Left side and back of a benchtop water purifier's cabinet. Millimetres: x from mid-width, y back from the base's front edge, z up from the bench.
- Base: floor top z = 9; rim inner faces x = -124, y = 203; rim top z = 20.
- Front frame: left leg's outer face x = -123, y = 1 to 16.
- Lift-out right panel: inner face x = 122; its lip passes behind y = 203.6.
- Lid: underside z = 395; M4 thumb screw at x = 0, z = 387.
- Cartridge clips, M3 pairs 18 apart: x = 62, z = 98 and 301; x = -10 and -69, z = 123 and 184. Pull 40 N.
- Mains inlet: cutout 27.5 x 47.5 at (-2, 332). 15 W supply, z = 303.5 to 354.5: M3 at x = -99.5 and -60.5, z = 329; needs air. Its cover also encloses the inlet, is closed but for a wire notch underneath, and inside spans x = -114 to 16, z = 286 to 364: 2.9 mm screws at x = -89 and -9, z = 275.5 and 374.5. M4 earth stud: (-8, 296).
- 14 mm ports: rear (103, 32); left side y = 68, z = 305.
- Sensor, left side, 2.9 mm screws: y = 76.5, z = 161; y = 93.5, z = 189.

Back and left side are one folded sheet of 1 mm steel, so the corner between them needs no joint and the earth stud serves both faces. Laser cutting suits the many holes, since none needs a tool of its own.

The left leg runs forward to y = 1.6 and overlaps the frame's leg for spot welding. At the right, a 15 mm return stiffens the free edge and forms a post at x = 121.4, 0.6 mm clear of the lift-out panel. A 15 mm ledge along the top carries the lid at z = 395.

The sheet starts at z = 10, clear of the bend in the base. Clip, supply, cover and sensor holes are 3.4 mm; the ports get 14.5 mm. The lid's screw needs a thread, so its 5.4 mm hole takes a press-in nut. Seven slots, 12 x 3 mm, let air in below the supply. The closed cover would leave the warm air no way out above it, so seven more, 6 x 3 mm, stand at z = 359, in the 9.5 mm between the supply and the cover's top.

Bare slots would let spray from behind straight in to the mains parts, which is a shock hazard. So each row has a hood of folded 1 mm steel, spot-welded on by a 12 mm tab at each end. It stands 8 mm out from the wall, is closed at the top and ends, and reaches 10 mm below the slots. The lower hood ends at z = 280, which leaves the cover's screw at z = 275.5 free for a driver. After painting, a bead of silicone along the top of each hood and its tabs keeps out water that runs down the wall.

The part in OpenSCAD (millimetres):

```openscad
// Wall.

$fn = 96;

SIDES = [-1, 1];
CLEAR_M3 = 3.4;
CLINCH_M4 = 5.4;
WIDTH = 250;
DEPTH = 204;
HEIGHT = 396;
FOOT_H = 8;
SHEET = 1;
BEND = 2;
PLAY = 0.6;
RETURN = 15;
LEFT = 2 * SHEET - WIDTH / 2;
REAR = DEPTH - 2 * SHEET;
POST = -LEFT - SHEET - PLAY;  // the post's outer face, PLAY clear of the lift-out right panel
PANEL_LOW = FOOT_H + BEND;
PANEL_TOP = HEIGHT - SHEET - BEND;
PANEL_H = PANEL_TOP - PANEL_LOW;
PANEL_MID = (PANEL_TOP + PANEL_LOW) / 2;
LID_SCREW_Z = 387;
RESIN_L = 242;
SMALL_L = 100;
CAP_SKIRT = 8;
CLIP_H = 20;
CLIP_SCREWS = 18;
BULKHEAD_D = 14;

// places on the rear sheet are [x, z], those on the left leg [y, z]
RESIN = [62, HEIGHT / 2];
CARBON = [-10, 152];
FILTER = [-69, 152];
RESIN_CLIPS = [for (z = [(RESIN_L - CLIP_H) / 2 - CAP_SKIRT, -100]) RESIN + [0, z]];  // the upper cap rests on the upper clip
SMALL_CLIPS = [for (centre = [CARBON, FILTER], z = [(SMALL_L - CLIP_H) / 2 - CAP_SKIRT, -29]) centre + [0, z]];
FEED = [103, 32];
OUTLET = [68, 305];
CELL = [85, 175];
CELL_SCREWS = [[-8.5, -14], [8.5, 14]];
COVER_AT = [-49, 325];
COVER_SCREWS = [80, 99];
SUPPLY = [-80, 329];
SUPPLY_SCREWS = 39;
INLET = [-2, 332];
INLET_CUT = [27.5, 47.5];
EARTH = [-8, 296];
VENT_X = [for (k = [-3:3]) SUPPLY.x + 8 * k];
VENT_ROWS = [[296, 12], [359, 6]];  // z and length of the upright slots below and above the supply
HOOD_W = 56;
HOOD_OUT = 8;
HOOD_DROP = 10;  // how far a hood reaches below its slots
HOOD_TAB = 12;
CLIP_HOLES = [for (c = concat(RESIN_CLIPS, SMALL_CLIPS), s = SIDES) c + [s * CLIP_SCREWS / 2, 0]];
COVER_HOLES = [for (s = SIDES, t = SIDES) COVER_AT + [s * COVER_SCREWS.x / 2, t * COVER_SCREWS.y / 2]];
SUPPLY_HOLES = [for (s = SIDES) SUPPLY + [s * SUPPLY_SCREWS / 2, 0]];
CELL_HOLES = [for (p = CELL_SCREWS) CELL + p];

eps = 0.01;

// A bend of inner radius t and its leg, on a sheet's outer edge: x points out of the sheet, y along the leg.
module flange(length, height, t = SHEET) {
    linear_extrude(length, center = true)
        polygon(concat(
            [[-eps, 0]],
            [for (i = [0:24]) let (a = -90 + i * 90 / 24) [2 * t * cos(a), 2 * t + 2 * t * sin(a)]],
            [[2 * t, height], [t, height]],
            [for (i = [0:24]) let (a = -i * 90 / 24) [t * cos(a), 2 * t + t * sin(a)]],
            [[-eps, t]]
        ));
}

// An upright panel with a leg at the left, a post at the right and a ledge for the lid.
module upright(y, left, left_leg) {
    translate([left + BEND, y - SHEET, PANEL_LOW])
        cube([POST - left - 2 * BEND, SHEET, PANEL_H]);
    translate([left + BEND, y, PANEL_MID])
        rotate([0, 0, 180])
            flange(PANEL_H, left_leg);
    translate([POST - BEND, y, PANEL_MID])
        mirror([0, 1, 0])
            flange(PANEL_H, RETURN);
    translate([0, y, PANEL_TOP])
        rotate([0, -90, 180])
            flange(WIDTH - 2 * RETURN, RETURN);
}

module holes(d, places) {
    for (p = places)
        translate(p)
            circle(d = d);
}

// Cuts an [x, z] drawing through the rear sheet.
module through_rear() {
    translate([0, REAR + 2 * SHEET, 0])
        rotate([90, 0, 0])
            linear_extrude(3 * SHEET)
                children();
}

// Cuts a [y, z] drawing through the left leg.
module through_left() {
    translate([LEFT - 2 * SHEET, 0, 0])
        rotate([90, 0, 90])
            linear_extrude(3 * SHEET)
                children();
}

// A folded hood over a row of slots, open only at the bottom, with a tab at each end for spot welds. Its folds are drawn sharp.
module hood(row) {
    low = row[0] - row[1] / 2 - HOOD_DROP;
    height = row[0] + row[1] / 2 + 2 * SHEET - low;
    translate([SUPPLY.x, REAR + SHEET, low])
        difference() {
            union() {
                translate([-HOOD_W / 2, -eps, 0])
                    cube([HOOD_W, HOOD_OUT + eps, height]);
                translate([-HOOD_W / 2 - HOOD_TAB, -eps, 0])
                    cube([HOOD_W + 2 * HOOD_TAB, SHEET + eps, height]);
            }
            translate([SHEET - HOOD_W / 2, -SHEET, -SHEET])
                cube([HOOD_W - 2 * SHEET, HOOD_OUT, height]);
        }
}

module wall() {
    difference() {
        upright(REAR + SHEET, LEFT - SHEET, REAR - PLAY);

        through_rear() {
            holes(CLEAR_M3, concat(CLIP_HOLES, COVER_HOLES, SUPPLY_HOLES));
            holes(4, [EARTH]);
            holes(CLINCH_M4, [[0, LID_SCREW_Z]]);
            holes(BULKHEAD_D + 0.5, [FEED]);
            translate(INLET)
                offset(r = 1)
                    square(INLET_CUT - [2, 2], center = true);
            for (row = VENT_ROWS, x = VENT_X)
                translate([x, row[0]])
                    hull()
                        for (s = SIDES)
                            translate([0, s * (row[1] - 3) / 2])
                                circle(d = 3);
        }

        through_left() {
            holes(CLEAR_M3, CELL_HOLES);
            holes(BULKHEAD_D + 0.5, [OUTLET]);
        }
    }

    for (row = VENT_ROWS)
        hood(row);
}

wall();
```
